A 3,440 rpm pump motor needs a shaft that carries its rotor between two ball bearings and an overhung magnet carrier at the front. From the rear face of the rear bearing, the bearings (12 mm bore, 10 mm wide) start at 0 and 100.4 mm, and the rotor core (17 mm bore, 28 mm long) at 36.4 mm. The carrier's hub has a 10 mm bore with a 3 mm keyway and runs from 116.4 to 130.4 mm; its axial place must be exact, and it is held from the front. Between front bearing and carrier the shaft passes a 14 mm hole, and at the rear a wall stands 3.6 mm behind the datum. Peak torque is 1.1 N m. The carrier with its magnet weighs about 0.6 kg, centred 35 mm ahead of its hub's rear face. Make 4,000 a year, for a dry, closed motor.

Every neighbour has a fixed axial place, so I give each one a shoulder. The shaft is turned from C45 bar, milled for the key and ground on the fits. It is 130.5 mm long.

From the rear it steps through 12.01 mm for the bearing, 16.6 mm, a 20 mm collar, 17.04 mm for the rotor, 16.6 mm, 12.01 mm and a 9.99 mm nose. The rotor presses against the collar with 0.04 mm interference, helped by a lead-in. Grooves 1.2 mm wide let the grinding wheel run out at the shoulders.

Strength is ample. At the nose's groove, 9.6 mm across, 1.1 N m gives about 6 MPa in shear, and the carrier's weight about 2 MPa in bending.

The keyway is 1.8 mm deep for a 3 × 3 × 10 key. The nose ends 0.5 mm inside the hub, so a washer under an M4 end screw clamps the hub against its shoulder and not the shaft's end.

CAD program (FreeCAD, mm):

```python
"""Shaft. Its z runs forward from its rear end, 0.6 mm behind the rear bearing's rear face.

Names in _AT are places along the same axis, measured from a plane 128 mm ahead of that end.
"""

import math

import FreeCAD as App
import Part
from FreeCAD import Vector

M4 = 4
BRACKET_AT = -12
CARRIER_AT = -11
CARRIER_HUB_L = 14
MOTOR_L = 122
SEAT_FLOOR = 5
BEARING_BORE = 12
BEARING_W = 10
WAVE_H = 1.6
REAR_AT = BRACKET_AT - MOTOR_L
BEARINGS_AT = [BRACKET_AT - SEAT_FLOOR - BEARING_W, REAR_AT + SEAT_FLOOR + WAVE_H]
CORE_AT = -91
CORE_L = 28
SHAFT_AT = BEARINGS_AT[1] - 0.6
SHAFT_L = CARRIER_AT + CARRIER_HUB_L - 0.5 - SHAFT_AT
NOSE_D = 10
ROTOR_BORE = 17
KEY_W = 3
KEY_L = 10
KEY_DEPTH = 1.8
KEY_AT, NOSE_THREAD, CENTRE_D, LEAD_IN = CARRIER_AT + 6.5, 10.5, 5, 1
SHOULDER_D, SHOULDER_L, RELIEF_W, RELIEF_DEPTH = 20, 4, 1.2, 0.2
SHAFT_STEPS = [  # diameter, and where it ends
    (BEARING_BORE + 0.01, BEARINGS_AT[1] + BEARING_W - SHAFT_AT),
    (ROTOR_BORE - 0.4, CORE_AT - SHOULDER_L - SHAFT_AT),
    (SHOULDER_D, CORE_AT - SHAFT_AT),
    (ROTOR_BORE + 0.04, CORE_AT + CORE_L - SHAFT_AT),
    (ROTOR_BORE - 0.4, BEARINGS_AT[0] - SHAFT_AT),
    (BEARING_BORE + 0.01, CARRIER_AT - SHAFT_AT),
    (NOSE_D - 0.01, SHAFT_L),
]
RELIEFS = [  # the ground diameter, and where the groove at its shoulder begins
    (SHAFT_STEPS[0][0], SHAFT_STEPS[0][1] - RELIEF_W), *((SHAFT_STEPS[k][0], SHAFT_STEPS[k - 1][1]) for k in (3, 5, 6))]


def turned(*corners):
    """A solid of revolution through corners (r, z)."""
    points = [Vector(r, 0, z) for r, z in corners]
    face = Part.Face(Part.makePolygon(points + points[:1]))
    return face.revolve(Vector(0, 0, 0), Vector(0, 0, 1), 360)


def ring(bore, diameter, length, z):
    outer = Part.makeCylinder(diameter / 2, length, Vector(0, 0, z))
    return outer.cut(Part.makeCylinder(bore / 2, length, Vector(0, 0, z)))


steps = []
start = 0
for diameter, end in SHAFT_STEPS:
    steps.append(Part.makeCylinder(diameter / 2, end - start, Vector(0, 0, start)))
    start = end
shaft = steps[0].multiFuse(steps[1:]).removeSplitter()
ends = [e for e in shaft.Edges if e.CenterOfMass.z < 0.01 or e.CenterOfMass.z > SHAFT_L - 0.01]
shaft = shaft.makeChamfer(0.5, ends)

(seat, end), (body, _) = SHAFT_STEPS[3:5]
shaft = shaft.cut(turned((body / 2, end), (seat / 2, end), (seat / 2, end - LEAD_IN)))  # lead-in for the rotor
for d, z in RELIEFS:
    shaft = shaft.cut(ring(d - 2 * RELIEF_DEPTH, SHOULDER_D + 1, RELIEF_W, z))

# keyway
x, r = NOSE_D / 2 - KEY_DEPTH, KEY_W / 2
low = KEY_AT - SHAFT_AT - KEY_L / 2 + r
high = KEY_AT - SHAFT_AT + KEY_L / 2 - r
slot = Part.Wire([
    Part.LineSegment(Vector(x, r, low), Vector(x, r, high)).toShape(),
    Part.Arc(Vector(x, r, high), Vector(x, 0, high + r), Vector(x, -r, high)).toShape(),
    Part.LineSegment(Vector(x, -r, high), Vector(x, -r, low)).toShape(),
    Part.Arc(Vector(x, -r, low), Vector(x, 0, low - r), Vector(x, r, low)).toShape(),
])
shaft = shaft.cut(Part.Face(slot).extrude(Vector(KEY_W, 0, 0)))

# threaded hole in the nose, with a 60 degree centre
top, down = Vector(0, 0, SHAFT_L), Vector(0, 0, -1)
shaft = shaft.cut(Part.makeCylinder(M4 / 2, NOSE_THREAD, top, down))
shaft = shaft.cut(Part.makeCone(CENTRE_D / 2, 0, CENTRE_D / 2 / math.tan(math.radians(30)), top, down))

result = shaft
Part.show(result)
```
